Job: take the drive from a servo's first wheel to its second. The pinion spins freely on a fixed 2 mm hardened pin at up to 5,570 rpm, in grease, and passes 0.18 N m at peak.

Heights are from its lower end. The first wheel is aluminium, 1 mm thick, and belongs at 0 to 1. The second wheel has 50 teeth of module 0.3, 20 degrees, shifted inward by 0.7 modules; it sits at 1.35 to 2.65, with its axis 9.15 mm from the pin. A bush face lies 0.05 below the pinion and another gear starts 3.05 above zero, so it has to fit between them. The grinder can't enter a 2 mm bore.

The mate and the centres give 11 teeth, and the trouble is the metal left round the pin. Without shift the root would be 2.55 across, a rim of 0.26 on a 2.03 bore. Shifted outward by 0.7 modules, the root is 2.97 and the rim 0.47. That much shift would bring full-height teeth to a point, so the tips are cut back by 0.2 modules, which leaves them about 0.1 wide.

It is turned and hobbed from 16MnCr5, with a thin hardened case so that the rim stays tough inside. The bore is sized before hardening, as it can't be ground afterwards.

The lowest 1 mm is reduced to 3.84 but keeps its teeth, and is pressed into the wheel. The shoulder above sets the wheel's height. At 3.0 long, the pinion has 0.05 at each end.

CAD program (CadQuery, mm):

```python
"""First pinion."""

import math
import cadquery as cq


def polar(r, degrees):
    return r * math.cos(math.radians(degrees)), r * math.sin(math.radians(degrees))


PRESSURE_ANGLE, BACKLASH = 20, 0.02  # the backlash comes off each tooth


class Teeth:
    def __init__(self, count, module, shift, stub=0, backlash=BACKLASH):  # shift, and what is taken off the tips, in modules
        self.count, self.module, self.shift, self.stub, self.backlash = count, module, shift, stub, backlash


FIRST_PINION = Teeth(11, 0.3, 0.7, 0.2)
TOOTH_CHAMFER = 0.15
RUN = 0.03
CENTRE_PIN_D = 2
FIRST_WHEEL_H, FIRST_PINION_H, FIRST_SPIGOT_D = 1, 3, 3.8
BORE_EDGE = 0.1
KEY_FIT = 0.04


def tip_d(teeth):
    return teeth.module * (teeth.count + 2 + 2 * teeth.shift - 2 * teeth.stub)


def root_d(teeth):
    return teeth.module * (teeth.count - 2.5 + 2 * teeth.shift)


def base_d(teeth):
    return teeth.module * teeth.count * math.cos(math.radians(PRESSURE_ANGLE))


def half_tooth(teeth, r):
    """Degrees from the middle of a tooth to its involute flank, at radius r."""
    pressure, rolled = math.radians(PRESSURE_ANGLE), math.acos(min(1, base_d(teeth) / 2 / r))
    thickness = teeth.module * (math.pi / 2 + 2 * teeth.shift * math.tan(pressure)) - teeth.backlash
    return math.degrees(thickness / (teeth.module * teeth.count) + math.tan(pressure) - pressure - math.tan(rolled) + rolled)


def toothed(teeth, outer_d):
    """Outline of involute teeth from the root circle to outer_d; the first tooth points along +x."""
    low, high = root_d(teeth) / 2, outer_d / 2
    foot, step = max(low, base_d(teeth) / 2), 360 / teeth.count

    def flank(r, middle, side):
        return polar(r, middle + side * half_tooth(teeth, r))

    outline = cq.Workplane("XY").moveTo(*flank(low, 0, -1))
    for middle in (k * step for k in range(teeth.count)):
        if foot > low:
            outline = outline.lineTo(*flank(foot, middle, -1))
        outline = (
            outline
            .threePointArc(flank((foot + high) / 2, middle, -1), flank(high, middle, -1))
            .threePointArc(polar(high, middle), flank(high, middle, 1))
            .threePointArc(flank((foot + high) / 2, middle, 1), flank(foot, middle, 1))
        )
        if foot > low:
            outline = outline.lineTo(*flank(low, middle, 1))
        outline = outline.threePointArc(polar(low, middle + step / 2), flank(low, middle + step, -1))
    return outline.close()


def pinion_blank(teeth, height, bore, spigot_d, spigot_h):
    """A pinion before its teeth are cut, with its spigot at the end z = 0."""
    c, e, tip, spigot = TOOTH_CHAMFER, BORE_EDGE, tip_d(teeth), spigot_d + KEY_FIT
    # (diameter, z) corners
    points = [
        (bore, e), (bore + 2 * e, 0), (spigot - 2 * c, 0), (spigot, c), (spigot, spigot_h), (tip, spigot_h),
        (tip, height - c), (tip - 2 * c, height), (bore + 2 * e, height), (bore, height - e)]
    return (
        cq.Workplane("XZ")
        .polyline([(d / 2, z) for d, z in points])
        .close()
        .revolve(360, (0, 0, 0), (0, 1, 0))
    )


# the teeth reach a little past the blank, which gives them their tips
teeth = toothed(FIRST_PINION, tip_d(FIRST_PINION) + FIRST_PINION.module / 10).extrude(FIRST_PINION_H)

result = pinion_blank(
    FIRST_PINION, FIRST_PINION_H, CENTRE_PIN_D + RUN, FIRST_SPIGOT_D, FIRST_WHEEL_H
).intersect(teeth)
```
